Inside a drone's camera housing, 63.5 mm wide with a flat metal floor, this base holds a thermal camera core and a recorder and must pass their 5 W to the floor; 40 are needed a year. Lengths count aft from a datum across the housing: end caps limit the base to between -48 and 138, the core has M3 threads at (±15, 2), and the recorder's M3 posts stand at (±17, 46) and (±17, 118), all fastened from below. Two 1/4-20 screws, 12.7 mm long, come up on the centreline at -36 and 60 through 5.2 mm of deck and floor and must hold the housing to the aircraft; off it, a tripod's screw takes their place.

Heat and the tripod screws both ask for metal, so I mill this base from 6.35 mm 6061-T6, 44 mm wide and 170 long. It lies flat on the floor. About 5,700 mm² remains in contact, so even a 0.05 mm film of air would cost less than 2 °C at 5 W.

The thickness gives the 1/4-20 threads five full turns. The screws then clamp base, floor and deck together, and no nut is needed inside a closed housing. A tripod's usual screw is too short for this base, though: it stands out about 5.5 mm and loses 3.2 mm of that in the floor, so even with the deck off it catches less than two turns. The housing must not be trusted to it; the tripod's plate needs a 1/4-20 screw that stands out 9 to 12 mm, which catches at least four and a half turns. So I send a quick-release plate for the buyer's tripod with every housing, with a third 12.7 mm screw in it and 3 mm of metal over the screw's sunk head. That screw stands out 9.7 mm, and the 6.5 mm of it past the floor fill all five turns.

The six M3 screws come from below, so their heads sit in counterbores 3.35 mm deep and leave 3 mm of metal under the equipment. Two windows, 20 x 38 mm, take out weight between the screw rows. The bridge left between them carries the rear tripod thread.

The part in build123d (millimetres):

```python
"""Sled. Carries the camera core and the recorder, takes their heat to the shell, and has the tripod threads"""

from build123d import *

CLEAR_M3 = 3.2
TRIPOD_D = 6.35  # 1/4-20; a tripod plate's screw must stand out 9 to 12 to hold here
TRIPOD_YS = (-36, 60)
SLED_W, SLED_T, SLED_FRONT, SLED_REAR = 44, 6.35, -45, 125
CORE_Y, CORE_SCREWS, RECORDER_Y, RECORDER_SCREWS = 2, 30, 82, (34, 72)


def grid(width, length, x=0, y=0):
    return [(x + u * width / 2, y + v * length / 2) for v in (-1, 1) for u in (-1, 1)]


SLED_SCREWS = [(side * CORE_SCREWS / 2, CORE_Y) for side in (-1, 1)] + grid(*RECORDER_SCREWS, y=RECORDER_Y)

with BuildPart() as sled:
    with BuildSketch():
        with Locations((0, (SLED_FRONT + SLED_REAR) / 2)):
            RectangleRounded(SLED_W, SLED_REAR - SLED_FRONT, 3)
        with Locations((0, 32), (0, 94)):
            RectangleRounded(20, 38, 5, mode=Mode.SUBTRACT)
    extrude(amount=SLED_T)
    with Locations(*((0, y) for y in TRIPOD_YS)):
        Hole(TRIPOD_D / 2)
    with Locations(*(Pos(x, y) * Rot(180, 0, 0) for x, y in SLED_SCREWS)):
        CounterBoreHole(CLEAR_M3 / 2, 3.1, 3.35)

result = sled.part
```
